- Pushes and pulls 96 syringe plungers together, through the flat retainer that holds their heads.
- Datum: middle of the array on the retainer's top face; x right, y rearward, z up, in mm.
- Retainer: 111 by 71 mm, slides in from the front under this part.
- Driven crosshead: flat face at y 45, 92 wide, upward from z 0; M4 screws at x ±15 and ±37, z 7.
- Two hooks for pulling, 3 mm thick, sit on side faces at x ±56; M3 screws at y ±16, z 7.
- Walls on both sides: at x ±59.5 up to z 0, beside the hooks' lower ends, and at x ±60.5 above.
- Load: 150 N at the array's middle, down and up. Stroke 62 mm.
- One per machine, 60 machines a year.

The load acts 45 mm in front of the crosshead, so this is a short bracket as much as a pressing plate. I mill it from 6061, 14 mm thick, which gives the M4 and M3 threads room in its edges; it is anodised.

Pulling is the harder case for the joint. 150 N × 45 mm is 6.75 N m. Against the lower edge, 6 mm from the screws, that loads each of the four with about 280 N, which an M4 bears easily.

Two pockets in the top, 8 mm deep, save about 70 g and leave a 6 mm floor. Between and beside them 40 mm of full-height rib remains. At the pockets' rear end the ribs alone would see 3.2 MPa.

The outline narrows from 112 mm to the crosshead's 92 mm. A 1 mm bevel round the underside leads the retainer in.

The part in FreeCAD (millimetres):

```python
"""Platen. Its underside is drawn at z 330, which is z 0 in the brief; x and y are the same."""

import math
import FreeCAD as App
import Part
from FreeCAD import Vector

RIGHT = Vector(1, 0, 0)
BACK = Vector(0, 1, 0)
SIDES = (-1, 1)
CARRIAGE_HALF = 46
CROSSHEAD_Y = (45, 57)
PLATEN_FRONT = -26
PLATEN_T = 14
GIB_X = (56, 59)
PLATEN_BEVEL = 1
HEAD_Z = (228, 330)


def upright(shape):
    """The straight edges of a shape that run along z."""
    return [e for e in shape.Edges if e.BoundBox.XLength < 0.001 and e.BoundBox.YLength < 0.001]


def slab(x, y, z, radius):
    """A block between limits, with its edges along z rounded."""
    x = sorted(x)
    block = Part.makeBox(x[1] - x[0], y[1] - y[0], z[1] - z[0], Vector(x[0], y[0], z[0]))
    return block.makeFillet(radius, upright(block))


def mirrored(corners):
    """A whole outline from its right half."""
    return [*corners, *[(-u, v) for u, v in reversed(corners)]]


METRIC = {3: (0.5, 2.5), 4: (0.7, 3.3)}
DRILL_POINT = math.tan(math.radians(20))


def threaded(d, depth, places):
    """Blind tapped holes, with the tap drill's run-out below the thread."""
    pitch, drill = METRIC[d]
    end = depth + 2 * pitch
    holes = []
    for point, way in places:
        thread = Part.makeCylinder(d / 2, depth, point, -way)
        run_out = Part.makeCylinder(drill / 2, end, point, -way)
        tip = Part.makeCone(drill / 2, 0, drill / 2 * DRILL_POINT, point - way * end, -way)
        holes.append(thread.multiFuse([run_out, tip]))
    return holes


def tapped(d, length, places):
    """The blind threads for these screws."""
    return threaded(d, length + 1.6 * METRIC[d][0], places)


# Each place lies where the head bears, with its direction toward the driver.
PLATEN_SCREWS = [(Vector(s * x, CROSSHEAD_Y[1] - 4.5, HEAD_Z[1] + PLATEN_T / 2), BACK) for s in SIDES for x in (15, 37)]
GIB_SCREWS = [(Vector(s * GIB_X[1], y, HEAD_Z[1] + PLATEN_T / 2), RIGHT * s) for s in SIDES for y in (-16, 16)]

half, top = GIB_X[0], HEAD_Z[1] + PLATEN_T
corners = mirrored([(half, PLATEN_FRONT), (half, -PLATEN_FRONT + 4), (CARRIAGE_HALF, CROSSHEAD_Y[0])])
points = [Vector(x, y, HEAD_Z[1]) for x, y in corners]
platen = Part.Face(Part.makePolygon(points + points[:1])).extrude(Vector(0, 0, PLATEN_T))
platen = platen.makeFillet(2, [e for e in upright(platen) if abs(e.CenterOfMass.y - PLATEN_FRONT) < 0.001])
platen = platen.makeChamfer(PLATEN_BEVEL, [e for e in platen.Edges if e.BoundBox.ZMax < HEAD_Z[1] + 0.001])

cuts = [slab((side * 6, side * 42), (PLATEN_FRONT + 7, CROSSHEAD_Y[0] - 17), (top - 8, top), 6) for side in SIDES]
cuts += tapped(4, 16, PLATEN_SCREWS)
cuts += tapped(3, 10, GIB_SCREWS)
for tool in cuts:
    platen = platen.cut(tool)

result = platen.removeSplitter()
Part.show(result)
```
